A robot's blue head gets a dark band across its crown, from one side to the other.

- Head shell, in painted plastic: 126 mm wide, with a flat top and rounded upper edges of 18 mm radius.
- On both sides, boxes that house cameras and speakers stand out from the shell. Their tops are 34 mm below the crown, and the band must end there.
- Nothing may be screwed through the shell: its wall is only 2.5 mm thick, and a screw that came loose could drop through the open cable way in the head's floor into the neck.
- It carries no load, but hands and door frames will brush it.
- Indoors, 10 to 30 °C.
- 20 a year, with no tooling.

Painting the band on the shell would mean masking a rounded edge twice on every head. A separate piece is painted dark on its own and then bonded on, which also needs no screws.

I print it from PA12 powder, already curved to the shell. A flat strip would have to be bent round two 18 mm corners and would pull at its glue.

It is 50 mm wide and 1.45 mm thick, about 13 g, and stands 1.5 mm proud of the shell with its adhesive. Inside it follows the crown with 0.05 mm for the adhesive; outside, the corners have a radius of 19.5 mm, so the thickness stays even. Both legs stop on the tops of the side boxes, 34 mm below the crown.

The model, in build123d:

```python
"""Head strip. x points forward and z up; z = 0 is the neck's pitch axis, 210 mm below the shell's crown."""

import functools
import math
from build123d import *

BOND = 0.05
HEAD_Y = 63
HEAD_Z = (110, 210)
HEAD_R = 18
EAR_Y = 103
EAR_Z = (41, 176)
STRIP_X, STRIP_T = (-34, 16), 1.5
ADD = Mode.ADD
CUT = Mode.SUBTRACT
SKETCH_PLANE = {"x": Plane.YZ, "y": Plane.XZ, "z": Plane.XY}
AXIS = {"x": Vector(1, 0, 0), "y": Vector(0, 1, 0), "z": Vector(0, 0, 1)}
piece = functools.cache


def both(size):
    return -size, size


def closed(runs):
    """A face from runs of one point (a corner) or three (an arc), joined by straight lines."""
    edges = []
    for run, following in zip(runs, runs[1:] + runs[:1]):
        if len(run) == 3:
            edges.append(Edge.make_three_point_arc(*run))
        if (following[0] - run[-1]).length > 1e-6:
            edges.append(Edge.make_line(run[-1], following[0]))
    return Face(Wire(edges))


def outline(*corners):
    """A polygon. A third number rounds that corner, or chamfers it if negative."""
    points, runs = [Vector(c[0], c[1]) for c in corners], []
    for k, corner in enumerate(corners):
        here, r = points[k], corner[2] if len(corner) > 2 else 0
        back, on = (points[k - 1] - here).normalized(), (points[(k + 1) % len(points)] - here).normalized()
        half = math.radians(back.get_angle(on)) / 2
        if r > 0:
            reach = r / math.tan(half)
            runs.append([here + back * reach, here + (back + on).normalized() * (r / math.sin(half) - r), here + on * reach])
        else:
            runs += [[here - back * r], [here - on * r]] if r else [[here]]
    return closed(runs)


def rect(us, vs, r=0):
    return outline((us[0], vs[0], r), (us[1], vs[0], r), (us[1], vs[1], r), (us[0], vs[1], r))


def pad(axis, span, sketch, mode=ADD):
    """Extrudes a sketch between two coordinates along x, y or z."""
    face = Pos(AXIS[axis] * span[0]) * SKETCH_PLANE[axis].location * sketch
    extrude(face, amount=abs(span[1] - span[0]), dir=AXIS[axis] * math.copysign(1, span[1] - span[0]), mode=mode)


def block(xs, ys, zs, mode=ADD):
    pad("z", zs, rect(xs, ys), mode)


def crown(grow):
    return outline((-HEAD_Y - grow, HEAD_Z[0]), (HEAD_Y + grow, HEAD_Z[0]), (HEAD_Y + grow, HEAD_Z[1] + grow, HEAD_R + grow), (-HEAD_Y - grow, HEAD_Z[1] + grow, HEAD_R + grow))


@piece
def make_head_strip():
    with BuildPart() as strip:
        pad("x", STRIP_X, crown(STRIP_T))
        pad("x", STRIP_X, crown(BOND), CUT)
        block(STRIP_X, both(EAR_Y), (HEAD_Z[0], EAR_Z[1]), CUT)
    return strip.part


result = make_head_strip()
```
